We need a block that passes the load of a removable side plate into the end plate of a heavy mover's frame. The two plates meet at a right angle and both are 12 mm thick.

Take the side plate's inner face and the end plate's outer face as datums. The end plate has a downward-facing edge, 67 mm above the floor, that runs 44 mm in from the side plate. It holds two M6 threads, 14 mm deep, at 10 and 30 mm from the side plate, in the middle of its thickness.

The side plate pushes up with as much as 21 kN at this corner. Drive torque also pulls it lengthwise, outward against the end plate's inner face, with up to 10.5 kN. The side plate must come off for service, and the block goes with it.

Room: 50 mm inward from the end plate's outer face, and nothing below 31 mm from the floor. Indoor use. 800 a year.

The screws should only hold the joint closed, so both forces go through faces. I cut the shoe from S355 bar, which welds well to the side plate, and mill one rebate and two holes.

It is 40 mm long and 25 mm deep, and its bearing face lies 28 mm above its base. Under the 12 mm end plate, less the two holes, about 410 mm² carries 21 kN: 51 MPa.

Behind the end plate an 8 mm lip stands up and takes the pull. It is 12.8 mm thick. At its root 10.5 kN × 4 mm bends a section of 40 × 12.8 mm, which gives 38 MPa. The rebate is 12.2 mm wide, so the plate slips in with 0.2 mm to spare.

Two 6.6 mm holes, 20 mm apart, let M6 × 40 screws reach 12 mm into the threads from below.

The model, in OpenSCAD:

```openscad
/*
Shoe.

x = 0 is its middle, 20 mm from the side plate's inner face; y runs inward from the end plate's outer face;
z = 0 is its base, 39 mm above the floor.
*/

$fn = 96;

PLATE = 12;
SHOE = [40, 25, 28];
SHOE_LIP = 8;
SHOE_PLAY = 0.2;
SHOE_SCREWS = [-10, 10];
CLEAR_M6 = 6.6;

eps = 0.01;

module shoe() {
    long = SHOE[0];
    wide = SHOE[1];
    high = SHOE[2];

    difference() {
        translate([-long / 2, 0, 0])
            cube([long, wide, high + SHOE_LIP]);

        translate([-long / 2 - eps, -eps, high])
            cube([long + 2 * eps, PLATE + SHOE_PLAY + eps, SHOE_LIP + eps]);

        for (x = SHOE_SCREWS)
            translate([x, PLATE / 2, -eps])
                cylinder(d = CLEAR_M6, h = high + 2 * eps);
    }
}

shoe();
```
